This is the foot of a floor-standing arm that handles 130 kg. Datum: the floor, on the vertical turning axis; y points to the rear.

- Carries the turning reducer's fixed flange: 340 across, face at z = 165, twelve M16 on a 250 circle, one 10 mm pin at radius 125.
- The reducer's case turns above it, 394 across from z = 174 and 442 from z = 210.
- Holds a cable sleeve on the axis, under that flange: collar 124 across and 6 thick, four M5 on 106, bore 70.
- Takes a 352 by 176 connector panel at the rear, centred at z = 109, with eight M6 at x = ±52 and ±156, 80 above and below centre.
- Fork truck tines of 150 by 60 must lift the whole arm.
- Loads: 1,200 kg, about 20 kN m of overturning in a hard stop, 7.8 kN m about the axis.
- Plot 1.1 m square, on concrete; wiring inside shut off from the floor.
- 400 a year.

The base needs a stiff reducer seat, a room for wiring and two fork tunnels in one piece. At 400 a year I sand cast it in ductile iron and machine only the seats.

Four corner feet, 30 thick, touch the floor only outside radius 348, so the base can't rock on its middle. Eight 26 mm holes on a 780 circle take M24 anchors. In a hard stop the worst one pulls about 20 kN m / (4 × 0.39 m) = 13 kN. Two reamed 25 mm holes let the arm return to its place.

Under the reducer's screws the iron is 43 thick, for threads 31 deep; the roof elsewhere is 19. The tunnels are 187 by 106 inside, and a 14 wall parts them from the wiring room. A box at the rear carries the panel.

Below, a ledge at z = 26 takes a cover plate. Five M16 holes in the roof can take stop blocks that limit the turn. A grease port opens under the seat, within reach behind the panel.

CAD program (build123d, mm):

```python
"""Base."""

import math
from collections import namedtuple
from build123d import *

X, Y, Z = Vector(1, 0, 0), Vector(0, 1, 0), Vector(0, 0, 1)  # x along the shoulder line, -y forward
Holes = namedtuple("Holes", "at out d depth kind sink", defaults=("plain", None))  # out: away from the metal; sink: counterbore, across and deep
Seat = namedtuple("Seat", "at out steps")  # a stepped bore: (across, deep) for each step
Gland = namedtuple("Gland", "at out bore radial", defaults=(False,))  # an O-ring's groove, in a face or round a pilot


def polar(r, angle, about=(0, 0)):
    return about[0] + r * math.cos(math.radians(angle)), about[1] + r * math.sin(math.radians(angle))


def facing(at, out, across=None):
    return Plane(at, x_dir=across or (Y if abs(out.X) > 0.9 else X), z_dir=out)


def ring(at, out, pcd, count, start=0):
    return [facing(at, out).from_local_coords(polar(pcd / 2, start + 360 * k / count)) for k in range(count)]


def place(at, out=Z, across=None):
    return Location(facing(at, out, across))


def oblong(u0, u1, v0, v1, r=0):
    return [(u0, v0, r), (u1, v0, r), (u1, v1, r), (u0, v1, r)]


def centred(size, at=(0, 0), r=0):
    return oblong(at[0] - size[0] / 2, at[0] + size[0] / 2, at[1] - size[1] / 2, at[1] + size[1] / 2, r)


LEAD_IN = 0.8
DRAFT = 1.5
EDGE_BREAK, CAST_BREAK = 0.5, 1  # cut edges that a hand meets are chamfered: on the machine, or in the mould where no tool reaches
SLOPE = math.tan(math.radians(DRAFT))
PITCH = {3: 0.5, 4: 0.7, 5: 0.8, 6: 1, 8: 1.25, 10: 1.5, 12: 1.75, 16: 2, 20: 2.5, 24: 2, 125: 2}
DOWEL_D = 10
DOWEL_DEPTH = 10.2
CORD, GLAND_DEPTH, GLAND_WIDTH = 3, 2.4, 4  # O-rings are squeezed by 20% and fill 74% of their grooves
BRACKET_SHEET = 4
BRACKET_HOLES = Holes([Vector(x, 44, BRACKET_SHEET) for x in (-14, 14)], Z, 6.6, BRACKET_SHEET)


def bracket_taps(at, depth, kind="tapped"):
    return Holes([(at * Pos(p.X, p.Y, 0)).position for p in BRACKET_HOLES.at], Plane(at).z_dir, 6, depth, kind)


def dowels(out, *places):
    return Holes(places, out, DOWEL_D, DOWEL_DEPTH, "reamed")


def gauge_hole(at, out, kind="reamed"):
    """Each axis has one on either side of its joint. It is zeroed where the two pins of a gauge drop into both"""
    return Holes([Vector(at)], out, 8, 10, kind)


FOOT_RADIUS, FOOT_RELIEF, FOOT_HEIGHT, FOOT_GAP, ANCHOR_PCD = 432, 348, 30, 112, 780
BASE_UNDERSIDE, BASE_ROOF, ROOF_WALL, BASE_TOP, BASE_SEAT, SEAT_UNDERSIDE = 20, 167, 19, 170, 165, 138
BASE_PLAN = [(135, -328), (303, -135), (303, 135), (135, 328), (-135, 328), (-303, 135), (-303, -135), (-135, -328)]
BASE_ROOM = [(x, y, 40) for x, y in ((126, -312), (226, -196), (226, 196), (126, 312), (-126, 312), (-226, 196), (-226, -196), (-126, -312))]
POCKET_OUTSIDE, POCKET_INSIDE, POCKET_LENGTH = (226, 438, 47, 178), (240, 427, 60, 166), 256  # fork pockets: x from, to; z from, to
NOSE_WIDTH, NOSE_Y, NOSE_TOP = 260, -400, 113
BOX_WIDTH, BOX_Y, BOX_TOP, BOX_WALL = 356, 462, 198, 18
PANEL_Z = (BASE_UNDERSIDE + BOX_TOP) / 2
CARRIER_1_D = 340
CARRIER_1_PCD = 250
SLEEVE_1_BORE = 70
SLEEVE_1_FLANGE = 124
SLEEVE_1_PCD = 106
SLEEVE_FLANGE = 6
LEDGE_Z = 26
LEDGE_WIDTH = 26
FLOOR_PLAY = 4
FLOOR_SCREWS = [(sx * x, sy * y) for x, y in ((40, 297), (116, 296), (208, 192), (211, 64)) for sx in (-1, 1) for sy in (-1, 1)]
STOP_1_RADIUS, STOP_1_ANGLES = 250, range(240, 301, 15)  # blocks that narrow axis 1 to the user's cell bolt on here, and meet the turret's striker
BASE_BRACKET_AT = place((0, 171, 72), Y, -X)
BASE_BORE = Seat(Vector(0, 0, BASE_TOP), Z, ((CARRIER_1_D, BASE_TOP - BASE_SEAT), (SLEEVE_1_FLANGE, BASE_TOP - BASE_SEAT + SLEEVE_FLANGE)))
ANCHOR_HOLES = Holes([p for a in (33, 57) for p in ring((0, 0, FOOT_HEIGHT), Z, ANCHOR_PCD, 4, a)], Z, 26, FOOT_HEIGHT, "plain", (46, 2))
LOCATING_HOLES = Holes(ring((0, 0, FOOT_HEIGHT), Z, ANCHOR_PCD, 2, 135), Z, 25, FOOT_HEIGHT, "reamed through")
CARRIER_1_TAPS = Holes(ring((0, 0, BASE_SEAT), Z, CARRIER_1_PCD, 12, 15), Z, 16, 31, "tapped")
BASE_DOWEL = dowels(Z, Vector(CARRIER_1_PCD / 2, 0, BASE_SEAT))
SLEEVE_1_TAPS = Holes(ring((0, 0, BASE_SEAT - SLEEVE_FLANGE), Z, SLEEVE_1_PCD, 4, 45), Z, 5, 12, "tapped")
PANEL_TAPS = Holes([Vector(x, BOX_Y, PANEL_Z + z) for x in (-156, -52, 52, 156) for z in (-80, 80)], Y, 6, 15, "tapped")
SLEEVE_1_GLAND = Gland(Z * (BASE_SEAT - SLEEVE_FLANGE), Z, 85)
BASE_BRACKET_TAPS = bracket_taps(BASE_BRACKET_AT, 10)
FLOOR_TAPS = Holes([Vector(x, y, LEDGE_Z) for x, y in FLOOR_SCREWS], -Z, 5, BASE_UNDERSIDE + BOX_WALL - LEDGE_Z, "tapped through")
STOP_1_TAPS = Holes([Vector(*polar(STOP_1_RADIUS, a), BASE_ROOF) for a in STOP_1_ANGLES], Z, 16, 20, "tapped")
BASE_GAUGE = gauge_hole((0, 310, BOX_TOP), Z)
BASE_EARTH_TAP = Holes([BASE_BRACKET_AT.position + Vector(44, 0, 44)], Y, 5, 8, "tapped")
BASE_GREASE = Holes([Vector(*polar(68, 120), SEAT_UNDERSIDE)], -Z, 10, 10, "tapped")  # reached behind the panel: fresh grease rises from here through reducer 1 to the turret's ports
BASE_GREASE_WAY = Holes(BASE_GREASE.at, -Z, 6, BASE_SEAT - SEAT_UNDERSIDE)
BASE_TOOLING = Holes(ring((0, 0, BASE_ROOF), Z, 500, 2, 45), Z, 10, ROOF_WALL + 1, "tapped through")  # hold the casting on the machine, and are then tapped and plugged
PLANES = {"x": lambda a: Plane.YZ.offset(a), "y": lambda a: Plane.XZ.offset(-a), "z": lambda a: Plane.XY.offset(a)}


def outline(points, plane=Plane.XY):
    """A closed line through (u, v) corners; a third number rounds that corner."""
    corners, turns = [plane.from_local_coords(tuple(p[:2])) for p in points], []
    for k, (p, at) in enumerate(zip(points, corners)):
        back, on = (corners[k - 1] - at).normalized(), (corners[(k + 1) % len(points)] - at).normalized()
        r, half = p[2] if len(p) > 2 else 0, math.radians(back.get_angle(on)) / 2
        turns.append([at + back * (r / math.tan(half)), at + (back + on).normalized() * (r / math.sin(half) - r), at + on * (r / math.tan(half))] if r else [at])
    edges = []
    for turn, following in zip(turns, turns[1:] + turns[:1]):
        edges += [Edge.make_three_point_arc(*turn)] if len(turn) > 1 else []
        edges.append(Edge.make_line(turn[-1], following[0]))
    return Wire(edges)


def prism(points, axis, start, end, taper=0, edge=0, inset=0):
    """An outline drawn along x (y, z), y (x, z) or z (x, y); edge rounds the rim at its end."""
    way, line = {"x": X, "y": Y, "z": Z}[axis] * math.copysign(1, end - start), outline(points, PLANES[axis](start))
    with BuildPart() as bar:
        section = Face(line.offset_2d(-inset) if inset else line)
        extrude(section if section.normal_at().dot(way) > 0 else -section, amount=abs(end - start), taper=taper)
        if edge:
            fillet(bar.faces().sort_by(Axis((0, 0, 0), way))[-1].edges(), edge)
    return bar.part


def turned(profile, at=(0, 0, 0), out=Z):
    """A (radius, height) profile turned about the line through at."""
    plane = facing(at, out)
    with BuildPart() as round_part:
        revolve(Face(outline(profile, Plane(plane.origin, x_dir=plane.x_dir, z_dir=-plane.y_dir))), axis=Axis(at, out))
    return round_part.part


def rod(r, start, end, at=(0, 0, 0), out=Z, bore=0, edge=0):
    return turned([(bore, start), (r, start, edge), (r, end, edge), (bore, end)], at, out)


def seat_line(steps):
    line, mouth = [], 0
    for d, depth in steps:
        line += [(d / 2 + LEAD_IN, -mouth), (d / 2, -mouth - LEAD_IN), (d / 2, -depth)]
        mouth = depth
    return line


def drilled_depth(holes):
    """How deep the drill runs at its full diameter."""
    return holes.depth + (2 * PITCH[holes.d] if holes.kind == "tapped" else 1 if holes.kind == "reamed" else 0)


def drill_size(holes):
    return round(holes.d - PITCH[holes.d] + 0.01, 1) if "tapped" in holes.kind else holes.d - 0.3 if "reamed" in holes.kind else holes.d


def gland_section(gland):
    r = gland.bore / 2
    return centred((GLAND_DEPTH, GLAND_WIDTH), (r + GLAND_DEPTH / 2, 0)) if gland.radial else centred((GLAND_WIDTH, GLAND_DEPTH), (r + CORD / 2, -GLAND_DEPTH / 2))


def cut(*features):
    """Sinks seats, glands and holes into the piece that is being built."""
    for feature in features:
        if isinstance(feature, Gland):
            add(turned(gland_section(feature), feature.at, feature.out), mode=Mode.SUBTRACT)
            continue
        if isinstance(feature, Seat):
            line = seat_line(feature.steps)
            add(turned([(0, 0.5), (line[0][0], 0.5), *line, (0, line[-1][1])], feature.at, feature.out), mode=Mode.SUBTRACT)
            continue
        r, core, deep = feature.d / 2, drill_size(feature) / 2, drilled_depth(feature)
        mouth = [(feature.sink[0] / 2, 0.5), (feature.sink[0] / 2, -feature.sink[1]), (r, -feature.sink[1])] if feature.sink else [(r, 0.5)]
        point = core * (0.36 if max(map(abs, feature.out)) > 0.99 else 0.6)  # slanted holes take a drill of 118 degrees
        floor = [(r, -feature.depth), (core, -feature.depth), (core, -deep), (0, -deep - point)] if deep > feature.depth else [(r, -deep - 0.5), (0, -deep - 0.5)]
        hole = turned([(0, 0.5), *mouth, *floor])
        add([place(at, feature.out) * hole for at in feature.at], mode=Mode.SUBTRACT)


def rims(piece, *levels):
    """The outlines of the flat faces at these levels: each is a place and the way out, or a seat that opens there."""
    flats = piece.faces().filter_by(GeomType.PLANE)
    return [face.outer_wire() for at, out, *_ in levels for face in flats if face.normal_at().dot(out) > 0.9999 and abs((face.center() - at).dot(out)) < 0.01]


def break_edges(*outlines):
    """Chamfers these outlines of the piece that is being built."""
    chamfer([edge for line in outlines for edge in line.edges()], EDGE_BREAK)


def break_mouths(holes):
    """Chamfers the rims of these counterbores."""
    r = holes.sink[0] / 2
    cone = turned([(0, EDGE_BREAK), (r + 2 * EDGE_BREAK, EDGE_BREAK), (r - EDGE_BREAK, -2 * EDGE_BREAK), (0, -2 * EDGE_BREAK)])
    add([place(at, holes.out) * cone for at in holes.at], mode=Mode.SUBTRACT)


def base_casting(stock=0):
    with BuildPart() as room:
        add(prism(BASE_ROOM, "z", BASE_UNDERSIDE + BOX_WALL, BASE_ROOF - ROOF_WALL, edge=10))
        add([prism(BASE_ROOM, "z", -10, LEDGE_Z - 3), prism(BASE_ROOM, "z", 0, LEDGE_Z - stock, inset=FLOOR_PLAY / 2), prism(BASE_ROOM, "z", 0, 60, inset=LEDGE_WIDTH)])
        add(prism(oblong(13 - NOSE_WIDTH / 2, NOSE_WIDTH / 2 - 13, NOSE_Y + 14, -328, 8), "z", -10, NOSE_TOP - 13, edge=6))
        add(prism(oblong(BOX_WALL - BOX_WIDTH / 2, BOX_WIDTH / 2 - BOX_WALL, BASE_UNDERSIDE + BOX_WALL, BOX_TOP - BOX_WALL, 10), "y", BOX_Y + 10, 252, edge=8))
        add(turned([(SLEEVE_1_BORE / 2, 160), (SLEEVE_1_BORE / 2, SEAT_UNDERSIDE, 10), (92, SEAT_UNDERSIDE, 6), (102, 122, 4), (148, 122, 4), (200, 160)]), mode=Mode.SUBTRACT)
        add(rod(SLEEVE_1_BORE / 2, BASE_ROOF - ROOF_WALL - 5, BASE_TOP + 10))
        add(BASE_BRACKET_AT * prism(oblong(-58, 30, 26, 90, 8), "z", 0, -18, edge=3), mode=Mode.SUBTRACT)
        add([rod(18, -32, 0, at, edge=4) for at in STOP_1_TAPS.at], mode=Mode.SUBTRACT)
    with BuildPart() as base:
        add(turned([(0, 5), (FOOT_RELIEF, 5, 3), (FOOT_RELIEF, -stock), (FOOT_RADIUS + SLOPE * stock, -stock), (FOOT_RADIUS - SLOPE * FOOT_HEIGHT, FOOT_HEIGHT, 4), (0, FOOT_HEIGHT)]))
        Box(2 * FOOT_GAP, 1000, 100, mode=Mode.SUBTRACT)
        Box(1000, 2 * FOOT_GAP, 100, mode=Mode.SUBTRACT)
        add(prism([(*p, 40) for p in BASE_PLAN], "z", BASE_UNDERSIDE, BASE_ROOF, DRAFT, edge=22))
        add(turned([(0, 150), (197, 150), (196, BASE_TOP + stock), (0, BASE_TOP + stock)]))
        add(prism(oblong(-NOSE_WIDTH / 2, NOSE_WIDTH / 2, NOSE_Y, -280, 14), "z", BASE_UNDERSIDE, NOSE_TOP, DRAFT, edge=7))
        box = oblong(-BOX_WIDTH / 2, BOX_WIDTH / 2, BASE_UNDERSIDE, BOX_TOP, 10)
        add([prism(box, "y", BOX_Y - CAST_BREAK, 236, edge=8), prism(box, "y", BOX_Y - CAST_BREAK, BOX_Y + stock, 45)])
        for side in (-1, 1):
            add(prism([(side * x, z, r) for x, z, r in oblong(*POCKET_OUTSIDE, 9)], "y", POCKET_LENGTH / 2, -POCKET_LENGTH / 2, edge=3))
            add(prism([(side * x, z, r) for x, z, r in oblong(*POCKET_INSIDE, 12)], "y", -POCKET_LENGTH, POCKET_LENGTH), mode=Mode.SUBTRACT)
            for end in (-1, 1):  # a web down to the foot, and the way in for the forks
                add(prism(oblong(side * POCKET_INSIDE[0], side * 404, FOOT_HEIGHT - 2, POCKET_OUTSIDE[2] + 2), "y", end * FOOT_GAP, end * (POCKET_LENGTH / 2 - 4)))
                add(prism([(side * x, z, r) for x, z, r in oblong(*POCKET_INSIDE[:2], 100, BOX_TOP)], "y", end * (POCKET_LENGTH / 2 + 1), end * 230), mode=Mode.SUBTRACT)
        add(room.part, mode=Mode.SUBTRACT)
    return base.part


with BuildPart() as base:
    add(base_casting())
    break_edges(*rims(base.part, (Z * 0, -Z), BASE_BORE))
    cut(BASE_BORE, ANCHOR_HOLES, LOCATING_HOLES, CARRIER_1_TAPS, BASE_DOWEL, SLEEVE_1_TAPS, SLEEVE_1_GLAND, PANEL_TAPS)
    cut(FLOOR_TAPS, STOP_1_TAPS, BASE_GAUGE, BASE_BRACKET_TAPS, BASE_EARTH_TAP, BASE_GREASE, BASE_GREASE_WAY, BASE_TOOLING)
    break_mouths(ANCHOR_HOLES)

result = base.part
```
